We need the side member of a small four-wheeled robot, 2,000 a year. It carries a wheel drive near each end and joins two crossbars. Measure from its centre, at wheel axle height.

- Axles cross it at ±171.45 mm. At each, a 17.44 mm pilot, 2 mm high, enters the inner face, and a plastic bush with a 17.57 mm seat is pressed in from the outer face. Four 10-32 screws pass right through, at ±19.05 mm along and ±6.35 mm up from the axle.
- Inner and outer faces are 25.4 mm apart.
- Crossbars bolt on top, 12.7 mm above the axle line, at 0 and 139.7 mm, each with two vertical 10-32 screws 12.7 mm apart.

Each wheel carries 43 N, 25 mm outside the outer face, and the bush passes on 78 N; bumps triple both. Teams bolt their own parts on a 12.7 mm grid and like to move axles. Indoor use. Ends stay within ±225 mm, and the underside at least 25 mm off the floor; axles are at 50.8 mm.

The overhung wheels twist this member, so I want a closed section: 25.4 mm square 6061-T6 tube, a stock size that needs only sawing and drilling. At 393.7 mm it is 31 grid pitches long and reaches 25.4 mm past each axle, enough for the outer pair of drive screws.

The wall is 3.175 mm. The pressed bush bears on it alone, and 234 N in a bump over 17.5 x 3.175 mm is only 4.2 MPa.

Ports of 17.5 mm take pilot and bush. I repeat them every 38.1 mm, ten in all, with a pair of 5.1 mm holes either side of each, so a drive fits at any port clear of the crossbar screws. A port leaves 0.8 mm of the flat inner wall above and below it, so it can't grow much. Top and bottom have two rows of 31 holes on the grid, which take the crossbar screws at 0 and 139.7 mm. All holes go straight through both walls, so two set-ups on the mill do.

The part in CadQuery (millimetres):

```python
"""Rail."""

import cadquery as cq

INCH = 25.4
GRID = INCH / 2
GRID_HOLE = 5.1
RAIL, RAIL_WALL, RAIL_CORNER, RAIL_HOLES = INCH, INCH / 8, 0.8, 31
RAIL_L = RAIL_HOLES * GRID
RAIL_PORT, PORT_PITCH, PORTS = 17.5, 3 * GRID, 10

bore = cq.Workplane("XY").box(RAIL_L, RAIL - 2 * RAIL_WALL, RAIL - 2 * RAIL_WALL)
grid_holes = (
    cq.Workplane("XY")
    .rarray(GRID, GRID, RAIL_HOLES, 2)
    .circle(GRID_HOLE / 2)
    .extrude(RAIL, both=True)
)
ports = (
    cq.Workplane("XZ")
    .rarray(PORT_PITCH, GRID, PORTS, 1)
    .circle(RAIL_PORT / 2)
    .extrude(RAIL, both=True)
)
port_holes = (
    cq.Workplane("XZ")
    .rarray(PORT_PITCH, GRID, PORTS + 1, 2)
    .circle(GRID_HOLE / 2)
    .extrude(RAIL, both=True)
)

rail = (
    cq.Workplane("XY")
    .box(RAIL_L, RAIL, RAIL)
    .edges("|X")
    .fillet(RAIL_CORNER)
    .cut(bore)
    .cut(grid_holes)
    .cut(ports)
    .cut(port_holes)
)

result = rail
```
